Two plastic gears in a small servo share one fixed axle, and this is it. Heights are from the floor of its lower seat.

The lower seat is a blind hole in ABS, 0.97 mm across and 0.95 deep, with a small lead-in; the axle should stay put in it during assembly. The upper end stands in a blind socket of 1.0 mm that starts at 9.4 and ends at 11.1. The gears have 1.01 mm bores and turn at up to 4,200 and 310 rpm in grease. At stall the upper gear's teeth push sideways with 52 N, centred at 7.6. We need 200,000 a year.

The three holes leave little choice of diameter. At 0.98 mm the pin presses into its seat by 0.01, runs in the gears with 0.03 of play and slips into the upper socket.

Strength then depends on the steel. With supports at about 0.8 and 9.7, the push taken as a point load bends it by 52 × 6.8 × 2.1 / 8.9 = 83 N mm. Over a section modulus of 0.092 mm³ that is 900 MPa. Soft wire would bend, so it is bearing steel hardened to 60 HRC, which also resists wear.

It is 11.0 mm long, 0.1 short of the socket's end, so the case can close. Wire is cropped and both ends are chamfered 0.1 in the die, which is quick at this volume and makes either end the leading one. Centreless grinding after hardening gives the diameter.

The model, in CadQuery:

```python
"""Idler pin."""

import cadquery as cq

pin_diameter = 0.98
pin_length = 11.0
pin_chamfer = 0.1

# Axle of the first and third gear
result = (
    cq.Workplane("XY")
    .circle(pin_diameter / 2)
    .extrude(pin_length)
    .edges("%CIRCLE")
    .chamfer(pin_chamfer)
)
```
